An ultrasonic sensor on the starboard bow of a pool boat needs a housing that aims it forward and guards it from hands and splashes. The sensor is 16 mm across, 10 mm long behind a flange 20.5 mm across and 2.5 mm thick. With its axis as datum, outboard and up positive, the housing stands on a flat face that has an 18 mm hole for the sensor's back. Tapping screws of 2.9 mm come from behind at -17/+12, from that face, and at +17/-17, from a post 19 mm ahead of it; they reach 7.2 mm and 10.1 mm into the housing. The boat's handle ends at -20 near the bottom, leaning to -25 at 7 up; the hull's cheek runs from +27 at 25 down to +18 at 23 up. It is in full sun and chlorinated spray. Production is 60,000 a year.

The sensor's flange seats 8 mm ahead of the mounting face, so its 10 mm body reaches into the hole behind and the housing stays short. The body passes through a 16.2 mm bore, 2 mm long, and is glued there.

Ahead of it the nose slopes back from the bottom. On the axis the front edge stands about 15 mm ahead of the flange, so a hand meets the housing first. The mouth starts at 23.5 mm, clear of the flange, and flares by 4 degrees a side, which also frees the mould's core.

It is moulded in ASA for the sun, with side walls of about 2.2 mm. Upright grooves 1.6 mm deep rib the front. The hollow behind is set back there, so 2.3 mm remains under each groove.

Two bosses inside, 6.6 mm across, meet the screws at their two depths, so nothing shows from the front.

The part in CadQuery (millimetres):

```python
"""Starboard sensor horn, drawn in the boat's place: x points to starboard, y forward, z up.

The sensor's axis lies at x = 121, z = 135, and the mounting face at y = 233.
"""

import math
import cadquery as cq

DRAFT = 1
PIN_DRAFT = 0.55
BOSS = 6.6
PILOT = 2.3
UPSTAND_Y = 233
HORN, HORN_BORE = (121, 135), 27
HORN_FRONT = [(102.5, 110, 2), (147.7, 110, 2), (139, 153, 6), (127, 158, 14), (94.5, 154.5, 4)]
HORN_SIDE = [(200, 100), (269, 100), (269, 122, 5), (245, 152, 8), (235, 158), (235, 170), (200, 170)]
HORN_SCREWS = ((104, 147, UPSTAND_Y), (138, 118, 252))  # x, z and where the boss begins
SENSOR_D, SENSOR_FLANGE, SENSOR_Y = 16, 20.5, 241


def lean(degrees):
    return math.tan(math.radians(degrees))


def corner_ways(corners):
    """Each corner with its radius, and the directions that lead into it and out of it."""
    spots = [cq.Vector(*c[:2]) for c in corners]
    return [(p, c[2] if len(c) > 2 else 0, (p - a).normalized(), (b - p).normalized())
            for c, a, p, b in zip(corners, spots[-1:] + spots, spots, spots[1:] + spots[:1])]


def inset(corners, by):
    """The outline moved inward; outward if by is negative."""
    ways = corner_ways(corners)
    hand = math.copysign(1, sum(a[0].cross(b[0]).z for a, b in zip(ways, ways[1:] + ways[:1])))
    moved = []
    for p, radius, into, out in ways:
        q = p + cq.Vector(-into.y - out.y, into.x + out.x) * (hand * by / (1 + into.dot(out)))
        moved.append((q.x, q.y, radius and max(radius - by * math.copysign(1, hand * into.cross(out).z), 0.3)))
    return moved


def outline(work, corners):
    """The closed wire of lines and arcs."""
    for i, (p, radius, into, out) in enumerate(corner_ways(corners)):
        half = math.acos(max(-1, min(1, into.dot(out)))) / 2
        run = radius * math.tan(half)
        start = p - into * run
        work = work.lineTo(start.x, start.y) if i else work.moveTo(start.x, start.y)
        if radius:
            middle = p + (out - into).normalized() * (radius / math.cos(half) - radius)
            end = p + out * run
            work = work.threePointArc((middle.x, middle.y), (end.x, end.y))
    return work.close()


def side_prism(corners):
    """The side outline (y, z), extruded across the whole horn."""
    return outline(cq.Workplane("YZ", origin=(85, 0, 0)), corners).extrude(70)


def front_prism(corners, start, end, draft):
    """The front outline (x, z) at start, carried to end; it narrows on the way by the draft."""
    base = outline(cq.Workplane("XZ", origin=(0, start, 0)), corners)
    top = outline(base.workplane(offset=start - end), inset(corners, (end - start) * lean(draft)))
    return top.loft(ruled=True)


def rod(centre, diameter, start, end, draft=0):
    """A boss, pin or hole of that diameter at start."""
    x, z = centre
    base, along, length = cq.Vector(x, start, z), cq.Vector(0, 1, 0), end - start
    if not draft:
        return cq.Solid.makeCylinder(diameter / 2, length, base, along)
    return cq.Solid.makeCone(diameter / 2, diameter / 2 - length * lean(draft), length, base, along)


def pilot(centre, start, end):
    """The cored hole for a tapping screw that enters at start."""
    return rod(centre, PILOT + 0.15, start, end, PIN_DRAFT)


def mouth(grow, start):
    return rod(HORN, SENSOR_FLANGE + 3 + 2 * grow, start, 275, -4)


def make_sensor_horn():
    """A ribbed nose round the mouth of an ultrasonic transmitter."""
    wall = 2.2
    sunk = [(200, 100), (269, 100), (269, 119.4), (245, 149.4, 6), (234.4, 155.8), (234.4, 170), (200, 170)]

    room = (
        front_prism(inset(HORN_FRONT, wall), UPSTAND_Y, 275, DRAFT)
        .intersect(side_prism([(200, 100), (266.7, 100), (266.7, 118.6), (243.6, 147.3), (233.6, 153.2), (200, 153.8)]))
        .cut(mouth(2, SENSOR_Y - 2))
    )
    for x, z, start in HORN_SCREWS:
        room = room.cut(rod((x, z), BOSS, start, 275, -DRAFT))

    grooves = cq.Workplane()
    for x in (105, 110, 115.3, 120.6, 126, 131.3, 136.6):
        shift = (x - 90) / 12
        groove = [(x - 1.6, 118), (x + 1.6, 118), (x + 1.6 - shift, 165), (x - 1.6 - shift, 165)]
        grooves = grooves.union(front_prism(groove, 230, 275, -0.6))
    grooves = grooves.cut(side_prism(sunk)).cut(rod(HORN, HORN_BORE + 6, 230, 275, DRAFT))

    horn = (
        front_prism(HORN_FRONT, UPSTAND_Y, 275, DRAFT)
        .intersect(side_prism(HORN_SIDE))
        .cut(grooves)
        .cut(room)
        .cut(mouth(0, SENSOR_Y))
        .cut(rod(HORN, SENSOR_D + 0.2, SENSOR_Y - 3, SENSOR_Y))
    )
    for (x, z, start), depth in zip(HORN_SCREWS, (9, 13)):
        horn = horn.cut(pilot((x, z), start, start + depth))
    return horn


result = make_sensor_horn()
```
